A mower's cutting motor hangs in a round cup that moves up and down through an opening in the deck, and a flexible seal must keep wet grass out of the electronics above. On the motor's upright axis, with heights from the deck, the seal grips a fixed collar of 71 mm diameter from 0 to 6 mm and the cup's 62 mm outside from 65 to 71 mm when the cup is at its highest; the cup then travels 45 mm down. Cable ties clamp both ends, a lead passes 44 mm from the axis, and the drive can spare some 50 N. There are two seals in each mower, 100,000 a year, and they face water, clippings and summer heat for years.

The travel leaves little room: between the cuffs, less a neck of 2 mm, the folds have 57 mm at the top and only 12 mm at the bottom. Four folds have eight walls. At 1 mm each they stack solid at 8 mm, so the seal still has half as much height again when the cup is lowest. A fifth fold would use 10 of the 12 mm.

EPDM stands water, heat and ozone, and it is pressed in a mould over a core. I mould the seal at its full length, so it is never stretched and only folds.

The folds run between about 33.5 and 40.5 mm inside radius. That clears the cup within and leaves room for the crests to grow before they reach the lead. Rounded bends spread the strain in the folds. The two outside corners where the first and last walls leave the cuffs flex too, and left sharp they would be notches from which the rubber tears, so each has a radius of 1 mm. Inside, these corners stay sharp: a matching bend of 2 mm there would take 1 mm of the upper cuff's 6 mm on the cup. The cuffs are thicker, 1.8 mm, and moulded 1 mm smaller in diameter than their seats, so they grip before the ties go on.

The model, in CadQuery:

```python
"""Lift bellows, about the motor's axis and at full length. Heights count from the ground, so the deck lies at DECK_Z."""

from math import hypot, sin, tan
import cadquery as cq

DECK_Z = 95
CUP_R = 31
CARRIER_Z = 166
COLLAR_R = 35.5
CUFF = 6
CUFF_STRETCH = 0.5
CUFF_WALL = 1.8
CUFF_NECK = 2
CUFF_BEND = 1  # outside, where the first and last walls leave the cuffs
FOLDS, FOLD_ROOT_R, FOLD_DEPTH, FOLD_WALL, FOLD_BEND = 4, 33.5, 7, 1, 0.5  # of the lift's bellows; the wall is square to its faces


def inset(corners, by):
    """The corners of an outline whose sides have moved inward, each by its own amount."""
    turn = 1 if sum(a[0] * b[1] - a[1] * b[0] for a, b in zip(corners, corners[1:] + corners[:1])) > 0 else -1
    lines = []
    for a, b, move in zip(corners, corners[1:] + corners[:1], by):
        run = hypot(b[0] - a[0], b[1] - a[1])
        nx, ny = -turn * (b[1] - a[1]) / run, turn * (b[0] - a[0]) / run
        lines.append((nx, ny, nx * a[0] + ny * a[1] + move))
    moved = []
    for k, corner in enumerate(corners):
        (ax, ay, ad), (bx, by_, bd) = lines[k - 1], lines[k]
        cross, r = ax * by_ - ay * bx, corner[2] if len(corner) > 2 else 0
        shrink = min(by[k - 1], by[k], key=abs) * (1 if cross * turn > 0 else -1)
        moved.append(((ad * by_ - ay * bd) / cross, (ax * bd - ad * bx) / cross, r and max(r - shrink, 0.5)))
    return moved


def turned(corners):
    """A body of revolution about z from the corners (radius, z, corner radius) of its section; the first corner is sharp."""
    section = cq.Workplane("XZ").moveTo(*corners[0][:2])
    for before, here, after in zip(corners, corners[1:], corners[2:] + corners[:1]):
        at, r = cq.Vector(*here[:2]), here[2]
        if not r:
            section = section.lineTo(at.x, at.y)
            continue
        back, on = (cq.Vector(*before[:2]) - at).normalized(), (cq.Vector(*after[:2]) - at).normalized()
        half = back.getAngle(on) / 2
        start, end = at + back * (r / tan(half)), at + on * (r / tan(half))
        middle = at + (back + on).normalized() * (r / sin(half) - r)
        section = section.lineTo(start.x, start.y).threePointArc((middle.x, middle.y), (end.x, end.y))
    return section.close().revolve(360, (0, 0), (0, 1))


def bellows_line(share):
    """Its inside (0), its outside (1) or a line between them; the cuffs are stretched over their seats."""
    low, high, walls = DECK_Z + CUFF + CUFF_NECK, CARRIER_Z - CUFF, 2 * FOLDS
    lower_r, upper_r = COLLAR_R - CUFF_STRETCH, CUP_R - CUFF_STRETCH
    crest, root = (FOLD_ROOT_R + FOLD_DEPTH, FOLD_BEND), (FOLD_ROOT_R, FOLD_BEND + FOLD_WALL)
    folds = [(r, low + (high - low) * k / walls, bend) for k, (r, bend) in zip(range(1, walls), [crest, root] * FOLDS)]
    notch = (CUFF_BEND + FOLD_WALL) * share  # the inset takes the wall off again; the inside stays sharp and keeps its grip
    hollow = [(0, DECK_Z), (lower_r, DECK_Z), (lower_r, low, notch), *folds, (upper_r, high, notch), (upper_r, CARRIER_Z), (0, CARRIER_Z)]
    return inset(hollow, [-share * wall for wall in (0, CUFF_WALL, *[FOLD_WALL] * walls, CUFF_WALL, 0, 0)])[1:-1]


result = turned([*bellows_line(0), *bellows_line(1)[::-1]])
```
